A small servo's motor passes its torque to the gear train through this pinion. Heights are from the motor's front face.

1. Shaft: 1.0 mm, plain, ending at 3.7 mm.
2. It drives a steel wheel 5.0 mm away: 41 teeth, module 0.2, 20 degrees, profile shift -0.45, between heights 2.5 and 3.1 mm.
3. The motor's boss ends at 1.2 mm. Up to 2.3 mm the pinion stands in a 3.6 mm hole, and another wheel passes over it at 4.6 mm.
4. It carries up to 1.45 mN m at stall, and turns at up to 24,000 rpm in both directions.
5. It must not slip on the shaft.
6. We need 100,000 a year, and our hobs begin at module 0.3.

Centres of 5.0 mm at module 0.2 make 50 teeth in all, which leaves 9 for the pinion. So few teeth would be undercut, so I shift the profile by +0.45, the opposite of the wheel. The hobs can't cut this module; drawn brass pinion wire arrives with its teeth, and only needs drilling, reaming and cutting to length.

The bore is 0.99 mm, a 0.01 mm press fit, with a lead-in at one end. The wheel is only 0.6 mm wide, but I make the pinion 2.0 mm long for grip. The lead-in leaves 1.85 mm of that, or 5.8 mm2 of bore. Even 10 MPa of pressure and a friction of 0.1 hold 5.8 x 10 x 0.1 x 0.5 = 2.9 mN m, twice the stall torque.

The price of 9 teeth is a thin wall: 0.245 mm between bore and tooth root. The press fit stretches it by up to 1 %, so the brass yields a little as it goes on. A tighter fit would gain nothing.

CAD program (CadQuery, mm):

```python
"""Motor pinion. z = 0 is its outer end, 3.7 mm from the motor's front face, and z points to the motor, so the lead-in faces the motor."""

from math import acos, cos, pi, radians, sin, tan
import cadquery as cq

MOTOR_PINION = (0.2, 9, 0.45, 0)
PRESSURE_ANGLE, TIP_CUT = 20, 0.07  # the pinions' tips are so many modules shorter, for a land of 0.28 modules or more
PRESS_FIT = 0.01
LEAD_R = 0.15
MOTOR_PINION_L = 2.0
MOTOR_SHAFT_D = 1.0


def tip_d(gear):
    module, teeth, shift, _ = gear
    return module * (teeth + 2 + 2 * shift - 2 * TIP_CUT * (teeth < 17))


def toothed(gear, angle=PRESSURE_ANGLE):
    """The outline of an involute gear, with a tooth on +x."""
    module, teeth, shift, thinning = gear
    tip, alpha = tip_d(gear) / 2, radians(angle)
    root, base = module * (teeth / 2 + shift - 1.25), module * teeth / 2 * cos(alpha)
    thickness = module * (pi / 2 + 2 * shift * tan(alpha)) - thinning
    foot = max(root, base)
    middle = (foot + tip) / 2

    def flank(r, tooth, side):
        roll = acos(min(base / r, 1))
        turn = 2 * pi * tooth / teeth + side * (thickness / (module * teeth) + tan(alpha) - alpha - tan(roll) + roll)
        return r * cos(turn), r * sin(turn)

    outline = cq.Workplane("XY").moveTo(*flank(root, 0, -1))
    for k in range(teeth):
        if root < base:
            outline = outline.lineTo(*flank(foot, k, -1))
        outline = (
            outline.threePointArc(flank(middle, k, -1), flank(tip, k, -1))
            .threePointArc(flank(tip, k, 0), flank(tip, k, 1))
            .threePointArc(flank(middle, k, 1), flank(foot, k, 1))
        )
        if root < base:
            outline = outline.lineTo(*flank(root, k, 1))
        outline = outline.threePointArc(flank(root, k + 0.5, 0), flank(root, k + 1, -1))
    return outline.close()


bore = MOTOR_SHAFT_D - PRESS_FIT
result = (
    toothed(MOTOR_PINION)
    .extrude(MOTOR_PINION_L)
    .faces(">Z")
    .workplane(origin=(0, 0, MOTOR_PINION_L))
    .cskHole(bore, bore + 2 * LEAD_R, 90)
)
```
